Small drones land on gravel, wet roofs and car bonnets. Each of this one's four legs needs an end that grips and doesn't scratch.

- The leg is a plain tube, 8 mm outside and 6 mm inside, cut square.
- Front legs stand about 5° off upright and rear legs about 11°; one part should serve both.
- The aircraft weighs 18 N, and all of it may rest on one leg for a moment.
- It has to stay on in flight, yet a user should be able to replace it by hand.
- Outdoor use: sun, rain and frost.
- 1,600 a year.

A cup of EPDM rubber does the job: it stands sun and frost, grips, and can be stretched over the tube. It is pressed from a measured charge over a pin, so the mould is simple.

The bore is 7.5 mm for an 8 mm leg. That stretch holds the foot along 8.5 mm of tube without glue, and a worn foot can be pulled off.

The sole is 2.5 mm thick. With the whole 18 N on one leg, the tube's end would press on 22 mm² of rubber with 0.8 MPa if the load were spread evenly. A leaning leg bears mostly on the low side of its end: if a quarter of the ring, 5.5 mm², takes it all, the pressure is 3.3 MPa. That squeezes the sole hard for a moment, but is well below the 10 MPa or so at which a moulded EPDM tears. Outside, the foot is 10.6 mm across and 11 mm high. Since no leg stands upright, the foot lands on its rim, so the lower edge is rounded to 1.5 mm instead of left as a thin corner that would tear. The upper rim has a 0.6 mm round.

The model, in CadQuery:

```python
"""Foot."""

import cadquery as cq

FOOT_D, FOOT_BORE, FOOT_H, FOOT_SOLE, FOOT_EDGE = 10.6, 7.5, 11, 2.5, 1.5  # stretched over the leg

result = (
    cq.Workplane("XY")
    .circle(FOOT_D / 2)
    .extrude(FOOT_H)
    .faces("<Z")
    .edges()
    .fillet(FOOT_EDGE)
    .faces(">Z")
    .edges()
    .fillet(0.6)
    .faces(">Z")
    .workplane(origin=(0, 0, FOOT_H))
    .hole(FOOT_BORE, FOOT_H - FOOT_SOLE)
)
```
